- Side of a guard over a planter's opener disc. The pair also carries the disc's axle.
- Datum: the disc's axis, x forward, z up.
- Disc: 210 mm across, on an M12 bolt. Its hub and spacers fill the 42 mm between the cheeks.
- Tool arms: their inner faces are 50 mm apart, with M8 screws at (-72, 91) and (-34, 101).
- A rolled cover band, 2 mm thick, joins the cheeks. Its inside radius is 132 mm round (13, 15), from 20 to 138 degrees.
- The disc's lower part must stay free to cut.
- Load: 400 N on the disc's edge, rearward and up at 45 degrees, shared by two cheeks. The disc turns freely, so the force passes through its axis.
- Soil, stones and wet.
- 10 a year.

The space between arm and hub is (50 - 42) / 2 = 4 mm, so the cheek is 4 mm plate and lies flat against the arm. Steel lets the band be welded on.

The top edge is an arc of 138 mm radius on the band's centre. It stands 4 mm outside the band and leaves a ledge for the weld. It runs from 18 to 140 degrees, 2 degrees past the band at each end.

Below the arc the plate narrows to a leg that holds the axle and ends 24 mm under it. It leaves the disc's lower 81 mm clear. The hub's flange, 76 mm across, reaches lower, so 105 - 38 = 67 mm can enter the soil. The leg's corners are rounded at 16 mm, so they do not start cracks.

Each cheek carries 200 N, which makes only about 6 N m at the two arm screws. Their holes are drilled at 8.4 mm to keep the disc from tilting, and the axle hole is 12.2 mm. The outline is laser-cut, and powder coat goes on after welding, with the holes plugged: a coat of 0.08 mm on the wall would take 0.16 mm of the axle hole's 0.2 mm play.

CAD program (OpenSCAD, mm):

```openscad
// Guard cheek, drawn in the side view: x forward, y up. The disc's axis lies at DISC, not at the origin.

$fn = 360;

CLEAR_12 = 12.2;
CLOSE_8 = 8.4;  // ISO 273 fine, where slip would tilt the planter
DISC = [-328, 105];
GUARD = [-315, 120];
GUARD_R = 138;
GUARD_ARC = [18, 140];
CHEEK_T = 4;
GUARD_SCREWS = [[-400, 196], [-362, 206]];
CORNER_R = 16;
eps = 0.01;

function polar(radius, degrees, centre = [0, 0]) =
    centre + radius * [cos(degrees), sin(degrees)];

// Points of an arc, both ends included; a negative sweep runs clockwise.
function arc(radius, start, sweep, centre) =
    let (n = max(1, ceil(abs(sweep) / 360 * $fn)))
    [for (i = [0:n]) polar(radius, start + sweep * i / n, centre)];

// Arc that rounds the corner p on the way from a to b.
function fillet(a, p, b, radius) =
    let (
        u = (a - p) / norm(a - p),
        v = (b - p) / norm(b - p),
        half = acos(u * v) / 2,
        centre = p + (u + v) / norm(u + v) * radius / sin(half),
        from = p + u * radius / tan(half) - centre,
        turn = sign(cross(p - a, b - p)) * (180 - 2 * half)
    )
    arc(radius, atan2(from[1], from[0]), turn, centre);

// Round holes right through the cheek.
module holes(points, d) {
    for (p = points)
        translate([p[0], p[1], -eps])
            cylinder(d = d, h = CHEEK_T + 2 * eps);
}

module profile() {
    start = GUARD_ARC[0];
    end = GUARD_ARC[1];
    path = [
        polar(GUARD_R, end, GUARD),
        [-412, 178],
        DISC + [-16, -24],
        DISC + [24, -24],
        [-288, 172],
        polar(GUARD_R, start, GUARD)
    ];
    polygon(concat(
        arc(GUARD_R, start, end - start, GUARD),
        [for (i = [1:len(path) - 2])
            each fillet(path[i - 1], path[i], path[i + 1], CORNER_R)]
    ));
}

difference() {
    linear_extrude(CHEEK_T) profile();
    holes([DISC], CLEAR_12);
    holes(GUARD_SCREWS, CLOSE_8);
}
```
